Rear case half for a three-pole 125 A, 415 V breaker, carrying its works; 200,000 a year. Millimetres: z from the mounting plate, x and y from the centre, supply end +y.
- Outline 78×135. The front half joins at z 36 with four 2.9 mm screws on 25×96.
- M4 mounting screws on 25×117.
- Poles at x 0, ±25. Terminals 16×2.5, tops at z 21; M6 nuts at y ±60.5; M2.5 screws from behind at ±52.3, heads 2.1 high.
- Cables pull 200 N. Load terminals have side notches 1.4 deep, y −53.2 to −56.2.
- Barriers between terminals: bead 3.5×2, web 2.
- Crossbar Ø8 at y −7, z 16; trip bar Ø4 at y −34, z 41.
- Mechanism feet at z 16.3, screws at x ±7.4, y −17.5 and 15.8.
- Trip units 20 wide, y −40.5 to −22; arc chutes 20.2 wide, y 25.4 to 44.1.
- 25 kA arcs, 8 kV, heaters at 120 °C.

Arcs and 120 °C heaters rule out a thermoplastic that softens, so the base is compression-moulded BMC. Its rooms open to the front with 0.5° of draft, so one straight pull frees them.

The poles lie in separate channels, with 4 mm of wall between the chutes at the seam. Tongues 5 mm high stand up into the front half and lengthen the path through the joint, which has no gasket. Sleeves round the cover screws rise to z 49 for the same purpose.

The M2.5 screws from behind are live. Their seats are 12.8 mm deep, so 2.1 mm heads stay 10.7 mm from the mounting plate.

Keys stand in the notches of the load terminals and take the cable's pull. Their flats bear on about 2 × 0.5 × 2.3 mm, so 200 N gives 87 MPa, which must be tested. Hexagonal pockets stop the M6 nuts from turning. The trip bar lies in half-round seats on the tongues, so it goes in from the front.

The model, in build123d:

```python
"""Base."""

from math import atan2, cos, degrees, dist, radians, sin, tan
from build123d import *

HALF_W, HALF_H, PITCH, DRAFT = 39, 67.5, 25, 0.5
SIDES = (-1, 1)
WALL_X = PITCH / 2
SEAM = 36
FLOOR = 3
LAP = 41
CHANNEL = 10.5
BAY = 13.6
BAY_WALL = 15.6
ARM_SLOT = 3.2
BAY_Y, BAFFLE_Y, CHUTE_Y, SCREEN_Y, SCREEN_Z = (-26.8, 19.7), (22.8, 25), (25.4, 44.1), 44.6, 7.5
TRIP_Y = -29.2
REST_Y = (-24.9, -21)
POCKET = 9
SHIELD_Y = 51.1
SHIELD_Z = 21.3
SHIELD_W = 9.7
BEYOND = HALF_H + 3
TERMINAL_Y = 60.5
TERMINAL_Z = 21
STRAP_END = 66.8
MOUNT_Y = 58.5
MOUNT_D = 4.5
COVER_SCREW_Y = 48
PILOT = 2.5
SCREW_HOLE = 3.4
SLEEVE_D, SLEEVE_Z = 6, 49  # sleeves insulate the cover screws across the seam
WIRE_EXIT = (-11, 8)
NOTCHES = (-23.8, 20.4)
NOTCH_Z = 27
SHAFT = (-7, 16)
BAR = (-34, LAP)
JOURNAL = 4
PLAY = 0.1
FEET = (-17.5, 15.8)
FOOT_X = 7.4
FOOT_END = 4.4
FOOT_Z = 16.3
STRAP_T, STRAP_W, STRAP_R, LINE_Y, RISER_Y, STRAP_SCREW_Y, STRAP_SEAT = 2.5, 8, 2, 46.3, 45.3, 52.3, 12.8
STRAP_Z, STRAP_THREAD, NUT_H, TERMINAL_HOLE, KEY_X, KEY_Y = TERMINAL_Z - STRAP_T, 2.5, 5.2, 6.6, 6.6, (53.2, 56.2)
ARM_BELLY = 11.5
NECK = 8
YOKE_T = 2
YOKE_Y = (-40.5, -31)
CORE_Y = -36.5
REST_Z = FOOT_Z
CUT = Mode.SUBTRACT


def turned(p, angle, about=(0, 0)):
    y, z, a = p[0] - about[0], p[1] - about[1], radians(angle)
    return about[0] + y * cos(a) - z * sin(a), about[1] + y * sin(a) + z * cos(a)


def step(p, length, angle):
    return turned((p[0] + length, p[1]), angle, p)


def heading(a, b):
    return degrees(atan2(b[1] - a[1], b[0] - a[0]))


def outline(corners):
    """A face from its corners; a third number rounds that corner."""
    ends = []
    for a, b, c in zip(corners[-1:] + corners, corners, corners[1:] + corners):
        turn = (heading(b, c) - heading(a, b) + 180) % 360 - 180
        lead = b[2] * abs(tan(radians(turn / 2))) if b[2:] else 0
        ends.append((step(b, lead, heading(b, a)), step(b, lead, heading(b, c)), step((0, 0), 1, heading(a, b))))
    with BuildSketch() as sketch:
        with BuildLine():
            for (start, end, way), following in zip(ends, ends[1:] + ends):
                if dist(start, end) > 1e-6:
                    TangentArc(start, end, tangent=way)
                if dist(end, following[0]) > 1e-6:
                    Line(end, following[0])
        make_face()
    return sketch.face()


def rect(x0, x1, y0, y1, r=0):
    (x0, x1), (y0, y1) = sorted((x0, x1)), sorted((y0, y1))
    return outline([(x0, y0, r), (x1, y0, r), (x1, y1, r), (x0, y1, r)])


def disc(d, centre=(0, 0)):
    with BuildSketch() as sketch, Locations(centre):
        Circle(d / 2)
    return sketch.face()


def hexagon(flats):
    return outline([step((0, 0), flats / 2 / cos(radians(30)), a) for a in range(0, 360, 60)])


def both_halves(corners):
    return corners + [(-x, *rest) for x, *rest in reversed(corners) if x]


def prism(face, z0, z1, mode=Mode.ADD, draft=DRAFT):
    """Extrudes a plan from z0 to z1, narrowing by the draft."""
    solid = extrude(face, abs(z1 - z0), taper=draft, mode=Mode.PRIVATE)
    add(Pos(Z=z0) * (solid if z1 > z0 else solid.mirror(Plane.XY)), mode=mode)


def across(face, x0, x1, mode=Mode.ADD):
    """Extrudes a (y, z) outline from x0 to x1."""
    add(extrude(Plane.YZ.offset(x0) * face, x1 - x0, mode=Mode.PRIVATE), mode=mode)


def mirror_right_half():
    split(bisect_by=Plane.YZ)
    mirror(about=Plane.YZ)


def case_block(z):
    """The outside of base or cover, with keyhole grooves for phase barriers."""
    prism(rect(-HALF_W, HALF_W, -HALF_H, HALF_H), SEAM, z)
    fillet(edges().filter_by_position(Axis.Z, z - 0.1, z + 0.1), 0.5)
    with Locations((WALL_X, 0), (HALF_W, 0)), PolarLocations(0, 2):
        prism(outline(both_halves([(2.3, 63.4, 2), (2.3, 66.2, 0.7), (1.5, 66.2), (1.5, BEYOND)])), z, SEAM, CUT)


OUTER, CHANNEL_END = PITCH + CHANNEL, SCREEN_Y + 0.75
TONGUES = [(ARM_SLOT, PITCH - ARM_SLOT, *BAFFLE_Y), (PITCH + ARM_SLOT, OUTER + 1.3, *BAFFLE_Y), (CHANNEL, WALL_X - PLAY, BAFFLE_Y[0], 45),
           (CHANNEL, PITCH - CHANNEL, 43.5, 47), (OUTER, OUTER + 1.3, BAFFLE_Y[0], 50), (OUTER, OUTER + 1.3, -50, -23),
           (CHANNEL, PITCH - CHANNEL, BAR[0] - 4, BAR[0] + 4)]


def tongues(play=0):
    for x0, x1, y0, y1 in TONGUES:
        prism(rect(x0 - play, x1 + play, y0 - play, y1 + play), SEAM, LAP + play)
    for end in SIDES:
        prism(disc(SLEEVE_D + 2 * play, (WALL_X, end * COVER_SCREW_Y)), SEAM, SLEEVE_Z + play)


def base_room():
    """The hollow of the base: three channels and six terminal pockets."""
    with BuildPart() as room:
        prism(rect(-BAY, BAY, *BAY_Y, 0.8), SEAM, FLOOR)
        prism(rect(BAY_WALL, OUTER, -32, BAFFLE_Y[0], 0.8), SEAM, FLOOR)
        with Locations((0, 0), (PITCH, 0)):
            prism(rect(-CHANNEL, CHANNEL, -CHUTE_Y[1], TRIP_Y, 0.8), SEAM, FLOOR)
            prism(rect(-CHANNEL, CHANNEL, BAFFLE_Y[1], CHUTE_Y[1] + 0.4), SEAM, FLOOR)
            prism(rect(-CHANNEL, CHANNEL, 40, CHANNEL_END), SEAM, SCREEN_Z)
            prism(rect(-ARM_SLOT, ARM_SLOT, 15, 30), SEAM, ARM_BELLY - 0.5)
            prism(disc(3.9, (0, CORE_Y)), FLOOR, FLOOR - 1.4)  # clears the yoke's rivet
            prism(rect(-POCKET, POCKET, -RISER_Y - 3, -40), SEAM, FLOOR)
            prism(rect(-POCKET, POCKET, 40, LINE_Y + 1.8), SEAM, FLOOR)
            prism(rect(-POCKET, POCKET, 40, LINE_Y + 3.4), SEAM, STRAP_Z - STRAP_R)
            prism(rect(-SHIELD_W - 0.3, SHIELD_W + 0.3, SHIELD_Y - 0.65, SHIELD_Y + 0.65), SEAM, SHIELD_Z)
            with PolarLocations(0, 2):
                prism(rect(-POCKET, POCKET, 40, BEYOND), SEAM, TERMINAL_Z)
                prism(rect(-STRAP_W - 0.2, STRAP_W + 0.2, 40, BEYOND), TERMINAL_Z, STRAP_Z)  # the pad's seat takes the screw's torque
                prism(rect(-POCKET, POCKET, STRAP_END, BEYOND), SEAM, STRAP_Z - 1.5)
                with Locations((0, TERMINAL_Y)):  # nut trap
                    prism(hexagon(10.3), STRAP_Z, STRAP_Z - NUT_H - 0.3)
                    prism(disc(TERMINAL_HOLE), STRAP_Z, 7)
        prism(rect(-CHANNEL, CHANNEL, -32, -25), SEAM, FLOOR)
        prism(rect(PITCH - CHANNEL, OUTER, -32, BAY_Y[0] + 0.3), SEAM, FLOOR)
        # Each trip unit is nested between a rib and its armature's rests, and keys in its terminal take the cable's pull
        with Locations((0, 0), (PITCH, 0)):
            prism(rect(-7, 7, YOKE_Y[0] - 2.5, YOKE_Y[0] - PLAY), FLOOR, FLOOR + YOKE_T - 0.3, CUT)
            for s in SIDES:
                prism(rect(s * FOOT_END, s * (CHANNEL + 0.4), *REST_Y), FLOOR, REST_Z, CUT)
                prism(rect(s * (KEY_X + 0.2), s * CHANNEL, PLAY - KEY_Y[1], -PLAY - KEY_Y[0], 0.7), STRAP_Z, TERMINAL_Z - 0.2, CUT)
        prism(rect(FOOT_END, BAY + 1, REST_Y[0], FEET[0] + 3.5), FLOOR, FOOT_Z, CUT)  # posts for the frame
        prism(rect(ARM_SLOT, BAY + 1, FEET[1] - 4.2, BAY_Y[1] + 1), FLOOR, FOOT_Z, CUT)
        prism(disc(PILOT, (FOOT_X, FEET[0])), FOOT_Z, FOOT_Z - 9.5, draft=0)
        r = NECK / 2 + 0.15
        across(outline([(SHAFT[0] + y, *z) for y, *z in both_halves([(r, SHAFT[1] - r + PLAY, r), (r + 0.3, SEAM)])]), BAY - 1, BAY_WALL + 1)
        for y in NOTCHES:
            prism(rect(HALF_W - 1.5, HALF_W + 1, y - 1.4, y + 1.4), SEAM, NOTCH_Z)
        prism(rect(HALF_W - 1.2, HALF_W + 1, *WIRE_EXIT), SEAM, NOTCH_Z)
        prism(rect(HALF_W - 1.5, HALF_W + 1, 27, 43), SEAM, SEAM - 1)
        for end in SIDES:
            prism(disc(PILOT, (WALL_X, end * COVER_SCREW_Y)), SEAM, SEAM - 9, draft=0)
        mirror_right_half()
    return room.part


def back_screw_hole(centre):
    """Sinks the live head of a screw deep below the mounting face."""
    prism(disc(5.7, centre), 0, STRAP_SEAT, CUT)
    prism(disc(STRAP_THREAD + 0.5, centre), STRAP_SEAT, STRAP_Z, CUT)


with BuildPart() as base:
    case_block(0)
    add(base_room(), mode=CUT)
    tongues()
    prism(rect(ARM_SLOT, CHANNEL, *BAFFLE_Y), SEAM, 50)  # screens the mechanism from the arc
    across(disc(JOURNAL + 0.3, BAR), 0, PITCH, CUT)
    back_screw_hole((FOOT_X, FEET[1]))
    with Locations((0, 0), (PITCH, 0)), PolarLocations(0, 2):
        prism(rect(-7.5, 7.5, 57.5, BEYOND, 1), 0, 4, CUT)
        back_screw_hole((0, STRAP_SCREW_Y))
    with Locations((WALL_X, 0)), PolarLocations(0, 2):
        prism(disc(MOUNT_D + 0.6, (0, MOUNT_Y)), 0, SEAM, CUT)
        prism(disc(SCREW_HOLE - PLAY, (0, COVER_SCREW_Y)), SLEEVE_Z, SEAM, CUT)
    mirror_right_half()

result = base.part
```
